This small part ties a hanging claw to its lifting cord. The cord is 2 mm braided nylon, comes down on the claw's axis, and ends in a stopper knot about 6 mm across. It can pull with 220 N and swings to every side as the carriage moves, so it must not chafe.

The part mounts in the middle of a sheet steel lid, 1.52 mm thick, with a 7 mm hole. It must never work loose, and nobody will have access to tighten it later. Below the lid there is room 5.5 mm deep and 10 mm across, knot included. Above, it is visible and should match the bright lid. We need 6,000 a year.

A permanent joint is wanted, so the boss is staked: a hollow spigot of 6.9 mm passes through the lid and its end is rolled over to a rim 8.6 mm across and 0.8 mm thick. That calls for a soft steel, C10C, turned from bar and chromed.

The cord pulls upward, so the rolled rim carries the load. Its shear is 220 / (π × 6.9 × 0.8) = 13 MPa. A 12 mm flange, 1.5 mm thick, seats on top of the lid.

The cord runs through a 3 mm hole. Its upper mouth flares to 5.5 mm at 45°, so a swinging cord bends over blunt edges. Below, the hole opens into a 5 mm cup. The 6 mm knot sinks 3.5 - √(3.5² - 3²) = 1.7 mm into it and hangs on its rounded lower edge, so rim and knot reach 0.8 + 6 - 1.7 = 5.1 mm below the lid, which leaves 0.4 mm of the room. The 9 mm body stands 12 mm above the lid.

The edges that the cord bears on have a radius of 0.5 mm: the two of the flare, and the cup's lower edge under the knot. Without it they could chafe the cord. The flare's edges get theirs in turning, and the cup's lower edge from the staking punch, which also lets the knot sink about 0.35 mm deeper than a square edge would.

The part in FreeCAD (millimetres):

```python
"""Cord boss. The flange seats on z = 0. Before staking, the rim's metal stands on as a longer spigot."""

import math
import FreeCAD as App
import Part
from FreeCAD import Vector

SHEET = 1.52  # thickness of the lid
EDGE = 0.3  # chamfer on turned edges
LEAD_IN = 0.5  # chamfer round the body's top
CAP_T = SHEET
BOSS_D, BOSS_H, BOSS_FLANGE_D, BOSS_FLANGE_T = 9, 12, 12, 1.5
BOSS_SPIGOT_D = 6.9
BOSS_RIM_D = 8.6
BOSS_RIM_T = 0.8
BOSS_CUP_D, BOSS_MOUTH_D = 5, 5.5
CORD_HOLE = 3
CORD_EDGE = 0.5  # radius on the edges that cord and knot bear on


def section(*points):
    """A half section from (radius, height) corners, to be revolved about Z. A third number rounds that corner."""
    corners = [Vector(p[0], 0, p[1]) for p in points]
    starts, stops, arcs = list(corners), list(corners), {}
    for i, p in enumerate(points):
        if len(p) == 3:
            corner, rounding = corners[i], p[2]
            back = (corners[i - 1] - corner).normalize()
            ahead = (corners[(i + 1) % len(corners)] - corner).normalize()
            half = back.getAngle(ahead) / 2
            starts[i] = corner + back * (rounding / math.tan(half))
            stops[i] = corner + ahead * (rounding / math.tan(half))
            middle = corner + (back + ahead).normalize() * (rounding / math.sin(half) - rounding)
            arcs[i] = Part.Arc(starts[i], middle, stops[i]).toShape()
    edges = []
    for i in range(len(corners)):
        edges.append(Part.LineSegment(stops[i - 1], starts[i]).toShape())
        if i in arcs:
            edges.append(arcs[i])
    return Part.Face(Part.Wire(edges))


def rise(length, angle):
    return length * math.tan(math.radians(angle))


staked = True

spigot, cup, hole, body, flange = BOSS_SPIGOT_D / 2, BOSS_CUP_D / 2, CORD_HOLE / 2, BOSS_D / 2, BOSS_FLANGE_D / 2
mouth, rim = BOSS_MOUTH_D / 2, BOSS_RIM_D / 2
if staked:
    # the staking punch rounds the cup's lower edge
    tail = [(cup, -CAP_T - BOSS_RIM_T, CORD_EDGE), (rim, -CAP_T - BOSS_RIM_T), (rim, -CAP_T), (spigot, -CAP_T)]
else:
    end = -CAP_T - BOSS_RIM_T * (rim**2 - cup**2) / (spigot**2 - cup**2)
    tail = [(cup, end), (spigot, end)]
boss = section(
    *tail, (spigot, 0), (flange, 0), (flange, BOSS_FLANGE_T - EDGE), (flange - EDGE, BOSS_FLANGE_T), (body, BOSS_FLANGE_T),
    (body, BOSS_H - LEAD_IN), (body - LEAD_IN, BOSS_H), (mouth, BOSS_H, CORD_EDGE), (hole, BOSS_H - (mouth - hole), CORD_EDGE),
    (hole, rise(cup - hole, 31)), (cup, 0)).revolve(Vector(0, 0, 0), Vector(0, 0, 1), 360)

result = boss
Part.show(result)
```
